For looks only: short bright pipes that seem to leave a box on the side of a toy cannon and curl under its barrel. Two go on each side, 240,000 a year. Datum: the barrel's axis; x outward, v up, in mm.
- The barrel's side is flat at x 15.8. Its lower edge is rounded with a radius of 9 about x 6.8, v −6, down to the underside at v −15.
- The box above stands out to x 18.4 and ends at v −5.4.
- A hole of 1.5 mm through the barrel's 1.3 mm wall, at v −7.2, takes the pipe's fixing; a drop of cement is allowed.
- Little fingers will pull at it. The same piece must fit left and right.

The pipe is a solid rod of 2.4 mm in silver ABS; nobody sees a bore, and a solid one is stronger and simpler to mould. It bends about the same centre as the barrel's edge, with a radius of 10.35 mm at its middle, so it follows the barrel at 0.15 mm and leaves little for a finger to hook under. Its outside lies at x 18.35, 0.05 mm behind the face of the box, which hides its cut end. A rod of 2.8 mm at the same gap would reach x 18.75, 0.35 mm further out than the box, and its cut end would show there.

It starts at v −5.6, just under the box, and curls through 50 degrees to a rounded end at the barrel's lower edge. A peg of 1.46 mm points inward at v −7.2, passes the wall and is cemented there.

That peg alone is too weak for little fingers. Pulled outward at its tail, the pipe rocks on its upper end, 8.3 mm from the pull and only 1.6 mm from the peg. The peg's 1.67 mm² of ABS yield at about 40 MPa, or 67 N, so 67 × 1.6 / 8.3 = 13 N at the tail would break it. So a second peg of 1.46 mm, parallel to the first, stands near the tail at v −12 and is cemented too. It is 6.4 mm from the upper end and alone holds 67 × 6.4 / 8.3 = 52 N. The barrel's designer is asked for a second hole of 1.5 mm for it at v −12, parallel to the first and right through the rounded wall, which lies there from x 13.5 to x 11.6.

The whole piece is symmetric about the plane of its bend. Turned over, it fits the other side, so one cavity shape serves all four. The mould parts in that same plane and needs no slides.

The model, in build123d:

```python
"""Cannon pipe. The origin is on the barrel's axis, which runs along z; x points outward and y is the brief's v."""

import math
from build123d import *

FINE_DRAFT = 0.6  # on ribs, bosses and bores
WALL = 1.3
DOWEL_D = 1.8
HEAD_X = 15.8
HEAD_V = 15
HEAD_ROUND = 9
PIPE_D = 2.4  # keeps its outside behind the face of the box above
PIPE_PEG_V = -7.2
PIPE_TAIL_PEG_V = -12  # the second peg holds the tail against a pull
SIDE = Plane.YZ


def tan(degrees):
    return math.tan(math.radians(degrees))


def polar(radius, degrees):
    return radius * math.cos(math.radians(degrees)), radius * math.sin(math.radians(degrees))


def peg(x, y, d, z0, z1, draft=FINE_DRAFT, on=Plane.XY):
    """A round boss or hole, d across at z0, narrowing by the draft toward z1."""
    high = abs(z1 - z0)
    foot = Plane(on.from_local_coords((x, y, z0)), x_dir=on.x_dir, z_dir=on.z_dir * math.copysign(1, z1 - z0))
    return Solid.make_cone(d / 2, d / 2 - high * tan(draft), high, foot) if draft else Solid.make_cylinder(d / 2, high, foot)


def knuckle(at, d):
    return Solid.make_sphere(d / 2, Plane(at, z_dir=(1, 2, 3)))


bend, centre = HEAD_ROUND + PIPE_D / 2 + 0.15, (HEAD_X - HEAD_ROUND, HEAD_ROUND - HEAD_V)
spot = lambda angle: (centre[0] + polar(bend, angle)[0], centre[1] + polar(bend, angle)[1], 0)
tail_peg_x = lambda radius: centre[0] + math.sqrt(radius**2 - (PIPE_TAIL_PEG_V - centre[1])**2)  # where it crosses a circle about the bend's centre
with BuildPart() as pipe:
    with BuildLine() as way:
        Line((spot(0)[0], -5.6), spot(0))
        ThreePointArc(spot(0), spot(-25), spot(-50))
    with BuildSketch(Plane(way.line @ 0, z_dir=way.line % 0)):
        Circle(PIPE_D / 2)
    sweep()
    add([knuckle(spot(-50), PIPE_D + 0.1), peg(PIPE_PEG_V, 0, DOWEL_D - 0.34, spot(0)[0], HEAD_X - WALL - 0.2, 0, SIDE),
         peg(PIPE_TAIL_PEG_V, 0, DOWEL_D - 0.34, tail_peg_x(bend), tail_peg_x(HEAD_ROUND - WALL) - 0.2, 0, SIDE)])

result = pipe.part
```
